Leaves and sand beside the mouth of a pool cleaning robot have to be swept toward it. Four wipers do this, 240,000 a year in all.
- Each is fixed in a slot in the flat belly, 15 mm above the pool floor. The slot is 40.4 mm long and 6 mm deep, 2.6 mm wide at its closed end and 2.7 mm at the mouth.
- No screws or glue; the owner should be able to pull a worn one out.
- The robot runs both ways at about 0.25 m/s, with a driving force of only 1.6 N, so a wiper must not drag on an even floor.
- It has to give way to steps and liner folds and spring back.
- Chlorinated water, 5 to 35 °C.

With 1.6 N of drive, any steady rubbing would cost speed. The lip therefore ends 1 mm above the floor, 14 mm below the belly, and doesn't touch an even floor. At 3 mm it would push along only what stands taller than that, while sand, with grains under 2 mm, and leaves that lie flat would pass beneath. Sand finer than 1 mm, which is most of the sand in a pool, and quite flat leaves still pass under the lip, so that need is met only in part, and for sand hardly at all: only a lip that touches the floor would sweep it, and that would drag. They are left until the mouth itself runs over them.

The blade must bend equally both ways, so its section is symmetrical. From the 2.6 mm root it narrows to 1.6 mm within 3 mm, then tapers to 1.2 mm at the lip.

TPE is soft enough to hold by its own squeeze. The root has two barbs on each side, 3 mm over their crests, in a slot 2.6 to 2.7 mm wide, so they are squeezed by 0.3 mm. Their steep sides face the way out, and the end narrows to 1.6 mm to find the slot. TPE changes shape but hardly volume, so the root must not overfill the slot: at 2.6 mm thick its section is 15.1 mm², and the slot's is 16.0 mm². A root 3 mm thick would have 17.5 mm²; about 0.5 mm of it would stay outside and the lip would hang that much lower. The root ends on the slot's closed end, which sets the lip's height. The section is constant over 40 mm, so it could be extruded; moulded flat, each piece comes out at finished length with no cutting.

CAD program (build123d, mm):

```python
"""Squeegee. z = 0 is the belly, at the slot's mouth, and the root points up; BELLY_Z and SQUEEGEE_Z count from the pool floor."""

from build123d import *

BELLY_Z = 15
SQUEEGEE_L = 40
SQUEEGEE_ROOT, SQUEEGEE_LIP, SQUEEGEE_Z = (2.6, 6), 1.2, 1

(thick, deep), drop = SQUEEGEE_ROOT, BELLY_Z - SQUEEGEE_Z
with BuildPart() as blade:
    with BuildSketch(Plane.YZ):
        barbs = [(thick / 2 + out, deep - down - step) for down in (1.6, 3.8) for out, step in ((0.2, 0), (-0.1, 0.1))]
        half = [(thick / 2 - 0.5, deep), *barbs, (thick / 2, 0), (SQUEEGEE_LIP / 2 + 0.2, -3), (SQUEEGEE_LIP / 2, -drop)]
        Polygon(*[(-y, z) for y, z in half], *reversed(half), align=None)
    extrude(amount=SQUEEGEE_L / 2, both=True)

result = blade.part
```
